Part: orbiting disc of a 50:1 reducer in a finger joint. Two go in each joint, so 2,000 a year. All positions are from the disc's own axis.

It rolls inside a fixed ring of 51 round teeth, 0.5 mm radius, centred on an 8.5 mm radius about the ring's axis. A cam with 0.11 mm throw drives it at 5,000 rpm through ten 1 mm rollers on a 4 mm cam. Eight 2.05 mm rollers on a 10.2 mm circle about the output axis take off the slow turn. There is 2 mm of axial room.

At peak the disc passes 0.46 N m, its centre carries 140 N, and the flanks see about 1,300 MPa. Backlash matters most: allow 0.006 mm at the driving flanks and 0.005 mm in diameter at the output rollers. The disc is pushed blind into the ring, and the fitter must be able to see which way it is clocked.

Fifty lobes in 51 teeth set the rim: it is the path of a ring tooth, inset for the tooth's radius and corrected to leave 0.006 mm on the flanks and 0.015 mm along the throw. The hollows come out at about 0.51 mm radius, so a 1 mm cutter can mill them.

The pressure needs 100Cr6 at 60 HRC. Lobes, bore and holes are cut soft in one set-up. After hardening, faces, roller track and drive holes are ground and the flanks are lapped.

The bore is the rollers' track, 6.004 mm. Each of the eight holes is the output roller plus twice the throw plus 0.005 mm, 2.275 mm, within a 0.01 mm zone. That leaves 0.96 mm between holes and bore. At 1.9 mm thick, the disc floats 0.05 mm a side. Lobes and holes are chamfered on the entering face, and a 0.8 mm hole between two drive holes shows the clocking.

The model, in CadQuery:

```python
"""Cycloid disc."""

import math
import cadquery as cq

LEAD = 0.1  # lead-in chamfer on thin walls
MID_LEAD = 0.2
PINS = 8
PIN_CIRCLE = 10.2
ROLLER_D = 2.05
ROLLER_PLAY = 0.005
RATIO = 50
THROW = 0.11
TOOTH_TIP_D = 16
TOOTH_R = 0.5
FLANK_PLAY = 0.006  # on the flanks that drive; with the play of all rollers and bearings, 19 arc minutes of backlash
TIP_PLAY = 0.015  # along the throw, where it takes up the shaft's run-out of 0.007 at most
DISC_T, DISC_LEAD = 1.9, 0.25
TIMING_D, TIMING_R = 0.8, 6.5  # the hole by which a disc is clocked
CAM_D = 4
CAM_PLAY = 0.004
CAM_ROLLER_D = 1
TOOTH_CIRCLE_R = TOOTH_TIP_D / 2 + TOOTH_R
DISC_BORE = CAM_D + 2 * CAM_ROLLER_D + CAM_PLAY
DRIVE_HOLE_D = ROLLER_D + 2 * THROW + ROLLER_PLAY


def polar(radius, angle):
    return radius * math.cos(math.radians(angle)), radius * math.sin(math.radians(angle))


def cycloid_point(angle):
    """A point of the disc's rim: the path of a ring tooth's centre, set in by the tooth's radius. Circle and inset are corrected for the two plays."""
    teeth = RATIO + 1
    shrink = (TIP_PLAY - FLANK_PLAY) / (1 - math.sqrt(1 - (THROW * teeth / TOOTH_CIRCLE_R) ** 2))
    circle, inset = cq.Vector(polar(TOOTH_CIRCLE_R - shrink, angle)), TOOTH_R + TIP_PLAY - shrink
    centre = circle - cq.Vector(polar(THROW, teeth * angle))
    normal = circle - cq.Vector(polar(THROW * teeth, teeth * angle))
    point = centre - normal.normalized() * inset
    return point.x, point.y


def disc_outline():
    """The rim as three-point arcs: a hollow, two flanks and a crest to each lobe. They lie within 0.002 of the true curve."""
    pitch, hollow, flank = 360 / RATIO, 0.11, 0.2
    middle = (hollow + flank) / 2
    spans = ((0, hollow), (middle, flank), (0.5, 1 - flank), (1 - middle, 1 - hollow))
    rim = cq.Workplane("XY").moveTo(*cycloid_point(-hollow * pitch))
    for lobe in range(RATIO):
        for span in spans:
            rim = rim.threePointArc(*[cycloid_point((lobe + share) * pitch) for share in span])
    return rim.close()


rim, crests = disc_outline(), TOOTH_TIP_D / 2 + THROW
# Lobes and drive holes have a lead-in on the front, which enters first
lead_in = cq.Workplane(obj=cq.Solid.makeCone(crests - DISC_LEAD, crests - DISC_LEAD + DISC_T, DISC_T))
disc = (
    rim.extrude(DISC_T)
    .intersect(lead_in)
    .faces("<Z")
    .workplane(origin=(0, 0, 0))
    .polarArray(PIN_CIRCLE / 2, 0, 360, PINS)
    .cskHole(DRIVE_HOLE_D, DRIVE_HOLE_D + 2 * MID_LEAD, 90)
    .faces(">Z")
    .workplane(origin=(0, 0, 0))
    .pushPoints([polar(TIMING_R, 180 / PINS)])
    .hole(TIMING_D)
    .faces(">Z")
    .workplane(origin=(0, 0, 0))
    .hole(DISC_BORE)
    .edges("%CIRCLE")
    .filter(lambda e: abs(e.radius() - DISC_BORE / 2) < 1e-4)
    .chamfer(LEAD)
)

result = disc
```
